- Centre of a folding paper wheel: it carries the paper and the springs, and the folded wheel wraps round it.
- Datum: wheel's mid-plane z = 0; this part lies at z < 0, and only what locates the tabs may pass through them, by up to 1.5 mm. A spring pack lies along +x at y = -14.5; a second is half a turn on.
- Ten paper tabs, 0.13 mm thick, lie on z = 0. Their 1.8 mm holes are at (1, -11.3) turned by 16.25, 53.1, 90, 126.9 and 163.75 degrees, and half a turn on. Tabs must be located while glue sets.
- Spring packs: 12 mm wide, centred on z = 0, 0.24 mm thick. Each ends in a leg toward the axle at x = 0.76 to 1, reaching y = -8.8.
- Springs wrap to about 13.5 mm radius.
- A cover clamps the tabs, with 2.4 mm holes at radius 7.3 mm, 30 and 210 degrees.
- Connector: 3.2 × 4.25 mm, radius 7.4 mm, 310 degrees.
- Axle: 3 mm square carbon; room to z = -23.8.
- Torque 0.22 N m; ten a year.

This is half a drum with a hub behind it. The drum is a twelve-sided outline of 13.5 mm radius whose corners are rounded at 10 mm, so the springs wrap without a kink. It ends at z = -7, which leaves 0.9 mm of wall beyond the spring slots.

Each slot is 0.5 mm wide for the 0.24 mm pack, with room for adhesive, and stops 0.2 mm past the leg's end. Ten pegs, 1.5 mm in diameter and 1.5 mm high, locate the tabs, so the core is also the gluing jig.

A pocket of 3.4 × 4.45 mm runs through for the connector. Two 1.6 mm pilot holes take thread-forming screws from the cover.

The hub is 11 mm across and 10 mm long. Its 3.25 mm square bore carries the torque; an M3 set screw in a heat-set insert, 13 mm from the mid-plane, fixes it on the rod. Powder-printed PA12 gives pegs, slots and square bore in one piece, and is tough enough for the screws.

The part in FreeCAD (millimetres):

```python
"""Wheel core."""

import FreeCAD as App
import Part
from FreeCAD import Vector
from math import cos, radians, sin

ORIGIN, X, Z = Vector(0, 0, 0), Vector(1, 0, 0), Vector(0, 0, 1)
M3_CLEAR = 3.2
INSERT_D, INSERT_L = 4, 3  # heat-set inserts
PILOT_D = 1.6
PRINTED_BORE = 3.25
LEAD_IN = 0.3
HUB_R = 14.5  # the paper's creases touch this circle where they start; the drum lies inside it
NARROW_SPAN = 32.5
WIDE_SPAN = (180 - 3 * NARROW_SPAN) / 2
LEAFY_SPAN = 0
PAPER = 0.13
PEG_AT = (1, -11.3)
PEG_D = 1.5
PEG_L = 1.5
LEAF_W, LEAF_T, LEAF_BEND_R = 12, 0.06, 0.4
HELPER_ENDS = (43, 37, 25)
LEAF_ROOT, HOOK_L, HOOK_SLOT, LEAF_PLAY = 1.4, 5, 0.5, 0.2  # the roots hook into slots of the drum, in epoxy
LEAF_PACK_T = (1 + len(HELPER_ENDS)) * LEAF_T
DRUM_R, DRUM_CORNER, DRUM_HALF = 13.5, 10, 7
CORE_HUB_L, CORE_SCREW_Z = 10, -13  # a straight key passes the pleats
HUB_D = 11  # round the set screw
HUB_SCREW_R = 7.3
HUB_SCREW_TURN = 30
SOCKET_R, SOCKET_TURN, SOCKET_W, SOCKET_H, SOCKET_PLAY = 7.4, 310, 4.25, 3.2, 0.2

FACES = 2 * [NARROW_SPAN, WIDE_SPAN, NARROW_SPAN, WIDE_SPAN, NARROW_SPAN, LEAFY_SPAN]  # clockwise, seen from +z


def square_wire(size, z):
    """A square about the axle at height z."""
    h = size / 2
    return Part.makePolygon([Vector(-h, -h, z), Vector(h, -h, z), Vector(h, h, z), Vector(-h, h, z), Vector(-h, -h, z)])


def keyed_hole(length):
    """The square bore from z = 0, with a lead-in at both ends."""
    wide = PRINTED_BORE + 2 * LEAD_IN
    bore = Part.makeBox(PRINTED_BORE, PRINTED_BORE, length, Vector(-PRINTED_BORE / 2, -PRINTED_BORE / 2, 0))
    lower = Part.makeLoft([square_wire(wide, 0), square_wire(PRINTED_BORE, LEAD_IN)], True, True)
    upper = Part.makeLoft([square_wire(PRINTED_BORE, length - LEAD_IN), square_wire(wide, length)], True, True)
    return bore.multiFuse([lower, upper]).removeSplitter()


def side_hole(z, d, length, start=0.0):
    """A hole outward along +x, for a set screw."""
    return Part.makeCylinder(d / 2, length, Vector(start, 0, z), X)


def insert_hole(z, surface):
    """The seat of a heat-set insert in a face at x = surface, and the way on to the axis."""
    return [side_hole(z, INSERT_D, INSERT_L + 0.1, surface - INSERT_L), side_hole(z, M3_CLEAR, surface)]


def face_turn(k):
    """The turn about the axle that brings +x along the middle of face k; the leaves lie along x."""
    middle = lambda i: sum(FACES[:i]) + FACES[i] / 2
    return middle(FACES.index(LEAFY_SPAN)) - middle(k)


def drum_outline(z):
    """The regular polygon of the drum with its rounded corners."""
    half = 180 / len(FACES)
    centre_r = DRUM_R - DRUM_CORNER / cos(radians(half))
    polar = lambda r, a: Vector(r * cos(radians(a)), r * sin(radians(a)), 0)
    corners = []
    for i in range(len(FACES)):
        turn = (2 * i + 1) * half
        centre = polar(centre_r, turn) + Vector(0, 0, z)
        corners.append([centre + polar(DRUM_CORNER, turn + a) for a in (-half, 0, half)])
    edges = []
    for i, corner in enumerate(corners):
        edges.append(Part.Arc(*corner).toShape())
        edges.append(Part.LineSegment(corner[2], corners[(i + 1) % len(corners)][0]).toShape())
    return Part.Wire(edges)


def drum_half():
    """The half of the drum below the paper tabs, with the slots for the leaves and the pocket for the socket."""
    half = Part.Face(drum_outline(-DRUM_HALF)).extrude(Vector(0, 0, DRUM_HALF - PAPER / 2))
    h, w = SOCKET_H + SOCKET_PLAY, SOCKET_W + SOCKET_PLAY
    pocket = Part.makeBox(h, w, DRUM_HALF, Vector(SOCKET_R - h / 2, -w / 2, -DRUM_HALF))
    hook_x = LEAF_ROOT - LEAF_BEND_R - LEAF_PACK_T
    hook_y = PAPER / 2 + LEAF_PACK_T + LEAF_BEND_R + HOOK_L + LEAF_PLAY - HUB_R
    slot_w = LEAF_W + LEAF_PLAY
    slot = Part.makeBox(HOOK_SLOT, DRUM_R, slot_w, Vector(hook_x, hook_y - DRUM_R, -slot_w / 2))
    return half.cut([pocket.rotated(ORIGIN, Z, SOCKET_TURN), slot, slot.rotated(ORIGIN, Z, 180)])


peg = Part.makeCylinder(PEG_D / 2, PEG_L)
peg = peg.makeChamfer(LEAD_IN, [e for e in peg.Edges if e.BoundBox.ZMin > PEG_L - 0.01])
peg = peg.translated(Vector(PEG_AT[0], PEG_AT[1], -PAPER / 2))
pegs = [peg.rotated(ORIGIN, Z, face_turn(k)) for k, span in enumerate(FACES) if span != LEAFY_SPAN]

hub = Part.makeCylinder(HUB_D / 2, CORE_HUB_L, Vector(0, 0, -DRUM_HALF - CORE_HUB_L))
core = drum_half().multiFuse(pegs + [hub]).removeSplitter()

pilot = Part.makeCylinder(PILOT_D / 2, DRUM_HALF + 2, Vector(HUB_SCREW_R, 0, -DRUM_HALF - 1))
pilots = [pilot.rotated(ORIGIN, Z, HUB_SCREW_TURN + turn) for turn in (0, 180)]
bore = keyed_hole(DRUM_HALF + CORE_HUB_L - PAPER / 2).translated(Vector(0, 0, -DRUM_HALF - CORE_HUB_L))
core = core.cut(pilots + [bore] + insert_hole(CORE_SCREW_Z, HUB_D / 2))

result = core.removeSplitter()
Part.show(result)
```
